A drive wheel on a driverless carrier is sprung, and this arm holds its gearbox and hub. The wheel axle is the datum. On one face sits a gearbox with a 50 mm pilot and four M5 screws on a 70 mm circle; on the other, a hub carrier with the same pilot and circle. The arm swings on a 16 mm pin, 160 mm behind and 21 mm below the axle, in flanged bushes of 20 mm outside diameter, between lugs 32.5 mm apart that also take shim rings. A 28 mm coil spring around an M10 screw presses down 110 mm ahead of the axle, 2 mm above it, with up to 209 N. The wheel moves 10 mm up and down and carries up to 403 N, 46.5 mm outside the arm's middle. The floor plate lies 43 mm below the axle; from 78 mm ahead of the axle to 78 mm behind it the plate is open under the arm, which dips in there by up to 4 mm. We need 600 a year.

Two pilots and a pivot bore have to be true to each other, so the arm is milled from 6061 plate, with outline and both bores cut in one set-up.

Thickness is 25 mm. With two 2 mm bush flanges, that leaves 3.5 mm between the lugs for shims and play, and it gives the bushes length against the wheel's overhang, 403 N × 46.5 mm = 19 N m.

Around the 50 mm bore the arm is 68 mm high, leaving 9 mm above and below. The spring bends it there with 23 N m, only 2 MPa; the screw circle sets the height, not strength. A 50 × 22 mm window between bore and pivot takes out idle metal.

The tail narrows to 14 mm, which keeps it off the floor plate when it swings down. Its hole for the M10 screw is 15 mm, because the tail tilts by 3.6° and shifts along its arc.

The model, in OpenSCAD:

```openscad
// Swing arm.

$fn = 96;
eps = 0.01;

CLEAR_5 = 5.5;  // clearance hole
LEAD_IN = 0.5;
WHEEL_D = 150;
AXLE_Z = WHEEL_D / 2;
ARM_T = 25;
ARM_HUB = 34;
ARM_EYE = 17;
ARM_TAIL = [-12, 2];  // the tail's underside and top, from the axle
ARM_WINDOW = [52, 102, -22, 0, 9];
ARM_SCREW_HOLE = 15;
PIVOT_X = 160;
PIVOT_Z = 54;
BUSH_D = 20;
SPRING_X = -110;
SERVO_PILOT = 50;
SERVO_PCD = 70;

tail = SPRING_X - 18;
drop = PIVOT_Z - AXLE_Z;

// Corners as [x, y, fillet radius], counterclockwise.
outline = [
    [PIVOT_X + ARM_EYE, drop + ARM_EYE, 15],
    [PIVOT_X - ARM_EYE, drop + ARM_EYE, 15],
    [40, ARM_HUB, 15],
    [-40, ARM_HUB, 15],
    [-88, ARM_TAIL[1], 15],
    [tail, ARM_TAIL[1], 4],
    [tail, ARM_TAIL[0], 4],
    [-88, ARM_TAIL[0], 15],
    [-40, -ARM_HUB, 15],
    [40, -ARM_HUB, 15],
    [PIVOT_X - ARM_EYE, drop - ARM_EYE, 15],
    [PIVOT_X + ARM_EYE, drop - ARM_EYE, 15]
];

function xy(p) = [p[0], p[1]];
function unit(v) = v / norm(v);

// The arc of radius r that rounds corner p between its neighbours a and b.
function corner_arc(a, p, b, r) =
    let (
        u = unit(a - p),
        v = unit(b - p),
        half = acos(u * v) / 2,
        centre = p + unit(u + v) * r / sin(half),
        from = p + u * r / tan(half) - centre,
        start = atan2(from[1], from[0]),
        turn = u[1] * v[0] - u[0] * v[1] > 0 ? 1 : -1,
        sweep = turn * (180 - 2 * half),
        steps = max(2, ceil(abs(sweep) * $fn / 360))
    )
    [for (i = [0 : steps]) centre + r * [cos(start + sweep * i / steps), sin(start + sweep * i / steps)]];

module rounded_polygon(corners) {
    n = len(corners);
    polygon([
        for (i = [0 : n - 1])
            each corner_arc(xy(corners[(i + n - 1) % n]), xy(corners[i]), xy(corners[(i + 1) % n]), corners[i][2])
    ]);
}

// A rounded rectangle between two corners.
module panel(x0, x1, y0, y1, r) {
    translate([x0 + r, y0 + r])
        offset(r = r)
            square([x1 - x0 - 2 * r, y1 - y0 - 2 * r]);
}

// Cutter for a hole through the arm, with a lead-in at both faces.
module lead_in_bore(d) {
    r = d / 2;
    rotate_extrude()
        polygon([
            [0, -eps],
            [r + LEAD_IN + eps, -eps],
            [r, LEAD_IN],
            [r, ARM_T - LEAD_IN],
            [r + LEAD_IN + eps, ARM_T + eps],
            [0, ARM_T + eps]
        ]);
}

module arm() {
    difference() {
        linear_extrude(height = ARM_T)
            difference() {
                rounded_polygon(outline);
                panel(ARM_WINDOW[0], ARM_WINDOW[1], ARM_WINDOW[2], ARM_WINDOW[3], ARM_WINDOW[4]);
                for (k = [0 : 3])
                    rotate(45 + 90 * k)
                        translate([SERVO_PCD / 2, 0])
                            circle(d = CLEAR_5);
            }
        lead_in_bore(SERVO_PILOT);
        translate([PIVOT_X, drop, 0])
            lead_in_bore(BUSH_D);
        // the spring screw passes
        translate([SPRING_X, ARM_TAIL[0] - eps, ARM_T / 2])
            rotate([-90, 0, 0])
                cylinder(d = ARM_SCREW_HOLE, h = ARM_TAIL[1] - ARM_TAIL[0] + 2 * eps);
    }
}

arm();
```
